- Function: carries one wire's signal from a circuit board to an RJ45 plug, and changes places with the next contact underneath it, against crosstalk.
- Coordinates in mm: x from the tail, y back from the jack's face, z up from the board.
- The tail stands at y 2.9 in a 0.7 x 0.5 slot through a 0.9 thick plastic floor and in a 1.0 hole of the 1.6 board below, where it is soldered. It is pushed down into place and must stay there until then.
- The contact above follows a line from y 2.6, z 5.3 that rises 19.5 degrees to the rear. It is 0.5 thick and swaps lanes at y 3.55 to 5.3.
- From y 8 back, this contact must lie on that same line, in the lane at x -1.02, and end in a comb slot 0.6 wide at y 9.6 to 10.8.
- Lanes: 1.02 apart.
- Plug force 1 to 2 N; 0.5 A.
- The plater gilds whole parts only.
- 1,440,000 pieces a year.

To pass beneath its neighbour, this contact has to stay low while the lanes swap and reach the plug's plane only afterwards. Its leg goes straight up from the tail to z 3.7 and turns back there. It climbs at about 35 degrees, changes lanes on the way, and joins the 19.5 degree line at y 8, ending at y 11.4.

It is stamped from 0.5 mm spring-temper phosphor bronze, formed with 1 mm inside radii and gold plated all over, as a band can't be plated. The root is 0.65 mm wide for stiffness and still leaves 0.37 mm to the next lane. At the plug it is 0.46 mm, with 0.07 mm a side in the comb.

Barbs 0.9 mm across hold the tail in its slot until soldering, and a collar above them takes the push. The 1 to 2 N at the plug is an estimate, to be tested on samples.

CAD program (OpenSCAD, mm):

```openscad
/*
Short contact.
*/

$fn = 96;
eps = 0.01;

LEAD_L = 3;
// of each barb in the wall of the tail's slot, and the slot's lead-in
BITE = 0.1;
FUNNEL = 0.3;
CONTACT_PITCH = 1.02;
CONTACT_W = 0.46;
CONTACT_T = 0.5;
CONTACT_R = 1;
// a spring is wide at its root, and narrows as it changes lanes
ROOT_W = 0.65;
CROSS_Y = [3.55, 5.3];
KNEE_Y = 2.6;
KNEE_Z = 5.3;
CONTACT_SLOPE = 19.5;
TIP_Y = 11.4;
// the short contact dives under the long one
LOW_KNEE_Z = 3.7;
DIVE_Y = 8;
TAIL_Y = [5.4, 2.9, 4.15];
TAIL_SHIFT = [-1, 1, 0];
// each tail is pressed home by its collar
GRIP_H = 0.9;
GRIP_W = 0.7;
COLLAR_W = 1;
COLLAR_H = 0.3;

function normalized(v) = v / norm(v);

function arc(centre, r, a0, a1) =
    let (steps = ceil($fn * abs(a1 - a0) / 360))
    [for (i = [0:steps])
        let (a = a0 + (a1 - a0) * i / steps)
        centre + r * [cos(a), sin(a)]];

// A strip w wide about x, bent down at the corner of its middle line; r is the inside radius.
module bent(t, r, w, x, start, corner, end) {
    come = normalized(corner - start);
    go = normalized(end - corner);
    up_come = [-come.y, come.x] * t / 2;
    up_go = [-go.y, go.x] * t / 2;
    miter = (up_come + up_go) / (1 + come * go);
    centre = corner - miter * (1 + 2 * r / t);
    a_come = atan2(up_come.y, up_come.x);
    a_go = atan2(up_go.y, up_go.x);

    translate([x, 0, 0])
        rotate([90, 0, 90])
            linear_extrude(w, center = true)
                polygon(concat(
                    [start + up_come],
                    arc(centre, r + t, a_come, a_go),
                    [end + up_go, end - up_go],
                    arc(centre, r, a_go, a_come),
                    [start - up_come]
                ));
}

// Outline of a pointed solder tail and its collar, with a pair of barbs from z0 to z1 that are pressed down into a slot.
module barbed_tail(w, slot, z0, z1, top) {
    crest = slot / 2 + BITE;
    land = (z0 + z1) / 2;
    side = [
        [w / 4, -LEAD_L],
        [w / 2, w - LEAD_L],
        [w / 2, z0],
        [crest, land],
        [crest, z1],
        [w / 2, z1],
        [w / 2, top],
        [COLLAR_W / 2, top],
        [COLLAR_W / 2, top + COLLAR_H]
    ];
    polygon(concat(
        side,
        [for (i = [len(side) - 1:-1:0]) [-side[i].x, side[i].y]]
    ));
}

// The point at depth y on the middle line of the arms that the plug presses.
function on_arm(y) = [y, KNEE_Z + (y - KNEE_Y) * tan(CONTACT_SLOPE)];

arm = [on_arm(DIVE_Y), on_arm(TIP_Y)];
shift = TAIL_SHIFT[1];

tail_y = TAIL_Y[1];
tip_x = -shift * CONTACT_PITCH;
knee = [tail_y, LOW_KNEE_Z];
way = normalized(arm[0] - knee);
start = knee + way * (CROSS_Y[0] - knee.x) / way.x;
end = knee + way * (CROSS_Y[1] - knee.x) / way.x;
run = norm(end - start);

module root() {
    bent(CONTACT_T, CONTACT_R, ROOT_W, 0, [tail_y, GRIP_H], knee, start);
}

// Its ends reach eps into the root and the tip.
module crossing() {
    translate([0, start.x, start.y])
        rotate([atan2(way.y, way.x), 0, 0])
            linear_extrude(CONTACT_T, center = true)
                polygon([
                    [-ROOT_W / 2, -eps],
                    [ROOT_W / 2, -eps],
                    [ROOT_W / 2, 0],
                    [tip_x + CONTACT_W / 2, run],
                    [tip_x + CONTACT_W / 2, run + eps],
                    [tip_x - CONTACT_W / 2, run + eps],
                    [tip_x - CONTACT_W / 2, run],
                    [-ROOT_W / 2, 0]
                ]);
}

module tip() {
    bent(CONTACT_T, CONTACT_R, CONTACT_W, tip_x, end, arm[0], arm[1]);
}

module tail() {
    translate([0, tail_y, 0])
        rotate([90, 0, 0])
            linear_extrude(CONTACT_T, center = true)
                barbed_tail(ROOT_W, GRIP_W, 0, GRIP_H - FUNNEL, GRIP_H);
}

union() {
    root();
    crossing();
    tip();
    tail();
}
```
